A small gearmotor hangs under a 3 mm deck and has to be held there. Datum: the gearbox's front face on the shaft axis, 5 mm below the deck. The motor can is 12 mm wide with round sides and 10 mm high with flats, one of them against the deck. It runs from 9 to 23.2 mm behind the datum; ahead of it is the gearbox, a 12 x 10 mm block. The lower flat has two grooves along the axis, 5 x 0.9 mm and 0.3 deep, 4 mm apart, centred 16.1 mm back. The deck has two 2.2 mm holes, 16.2 mm back and 9.35 mm either side of the axis. Stay within 15 mm of the axis sideways and 14 mm below the deck. The wheel pulls the motor down with 12 N, twists it with 0.11 N m at stall and pushes it 4 N either way along the axis. Robots have four; 8,000 a year.

At 8,000 a year a saddle with two ears is a simple moulding. I choose ABS, parted under the ears, with a core that forms the channel.

The channel follows the can but is 9.95 mm deep, 0.05 mm less than the can's height. The screws stretch the walls by that much, 0.5 % or about 11 MPa, and then the ears seat on the deck and take the rest. The walls are 1.2 mm thick and the roof 1.5 mm.

ABS creeps, so friction alone won't hold the push along the axis. Two keys, 4.8 x 0.7 mm and 0.25 high, lie in the can's grooves with 0.1 mm of play. The gearbox's corners also stop on the clamp's front end, 0.1 mm away.

The ears are 3.35 mm thick and sink an M2 nut each, so a screwdriver from above is enough. The clamp reaches 13.4 mm sideways and 11.5 mm down.

The part in build123d (millimetres):

```python
"""Motor clamp, drawn upside down: it stands on its ears, and Z points down from the deck. The motor lies along Y, and its gearbox's corners stop on the +Y end.

The origin is at the ears' seat on the deck, midway between the screws and 16.2 behind the gearbox's front face. CLAMP_Y and GEARBOX_Y count from the robot's centreline.
"""

import math
from build123d import *

MOTOR_W, MOTOR_H = 12, 10
DRAFT = 1
M2_CLEAR = 2.2
M2_NUT_AF, M2_NUT_H = 4, 1.6
CLAMP_Y = 27.8
CLAMP_PITCH = 18.7
CLAMP_FROM, CLAMP_TO = -4.4, 7.1
CLAMP_W, CLAMP_ROOF, CLAMP_R, CLAMP_BLEND_R = 14.6, 1.5, 1.5, 0.5
CLAMP_GAP = 0.05  # the screws nip the can by this much; then the ears seat on the plate and take the rest
KEY_PLAY = 0.1  # round the two keys that lie in the can's grooves
EAR_W, EAR_T = 8, 3.4
GEARBOX_Y, GEARBOX_L = 44, 9
CAN_L = 14.2
CAN_REAR = -GEARBOX_L - CAN_L
CAN_GROOVE, CAN_GROOVE_DEPTH, CAN_GROOVE_PITCH, CAN_GROOVE_Z = (5, 0.9), 0.3, 4, CAN_REAR + CAN_L / 2
ON_BASE = (Align.CENTER, Align.CENTER, Align.MIN)


def lean(height, angle=DRAFT):
    return height * math.tan(math.radians(angle))


def clamp_channel(length):
    """The room for an N20 can (12 x 10), open toward the plate."""
    half, top = MOTOR_W / 2 + 0.03, MOTOR_H - CLAMP_GAP
    with BuildPart() as channel:
        with BuildSketch(Plane.XZ):
            with Locations((0, top - MOTOR_H / 2)):
                Circle(half)
            Rectangle(2 * MOTOR_W, top, align=(Align.CENTER, Align.MIN), mode=Mode.INTERSECT)
            mouth = half + lean(MOTOR_H / 2)
            Polygon((-mouth - 0.3, 0), (mouth + 0.3, 0), (mouth, 0.4), (half, top - MOTOR_H / 2), (-half, top - MOTOR_H / 2), (-mouth, 0.4), align=None)
        extrude(amount=length / 2, both=True)
    return channel.part


def clamp_saddle():
    with BuildPart() as saddle:
        with BuildSketch(), Locations((0, (CLAMP_FROM + CLAMP_TO) / 2)):
            Rectangle(CLAMP_W, CLAMP_TO - CLAMP_FROM)
        extrude(amount=MOTOR_H - CLAMP_GAP + CLAMP_ROOF, taper=DRAFT)
        fillet(saddle.edges().group_by(Axis.Z)[-1].filter_by(Axis.Y), CLAMP_R)
        ends = [saddle.faces().sort_by(Axis.Y)[k] for k in (0, -1)]
        fillet([edge for end in ends for edge in end.edges() if edge.center().Z > 1], CLAMP_BLEND_R)
    return saddle.part


ear_top = EAR_T - CLAMP_GAP
with BuildPart() as clamp:
    with BuildSketch():
        SlotCenterToCenter(CLAMP_PITCH, EAR_W)
    extrude(amount=ear_top, taper=DRAFT)
    fillet(clamp.edges().group_by(Axis.Z)[-1], CLAMP_BLEND_R)
    add(clamp_saddle())
    add(clamp_channel(2 * MOTOR_W), mode=Mode.SUBTRACT)
    with BuildSketch(Plane.XY.offset(MOTOR_H - CLAMP_GAP)), Locations((0, GEARBOX_Y + CAN_GROOVE_Z - CLAMP_Y)), GridLocations(CAN_GROOVE_PITCH, 0, 2, 1):
        SlotOverall(*(size - 2 * KEY_PLAY for size in CAN_GROOVE), rotation=90)  # keys that take the wheel's thrust
    extrude(amount=KEY_PLAY / 2 - CAN_GROOVE_DEPTH, taper=5 * DRAFT)
    with BuildSketch(Plane.XY.offset(ear_top - M2_NUT_H)), GridLocations(CLAMP_PITCH, 0, 2, 1):  # pockets for ISO 4032 M2 nuts
        RegularPolygon(M2_NUT_AF / 2 + 0.05, 6, major_radius=False, rotation=30)
    extrude(amount=MOTOR_H, taper=-DRAFT, mode=Mode.SUBTRACT)
    with GridLocations(CLAMP_PITCH, 0, 2, 1):
        Cylinder(M2_CLEAR / 2, ear_top, align=ON_BASE, mode=Mode.SUBTRACT)

result = clamp.part
```
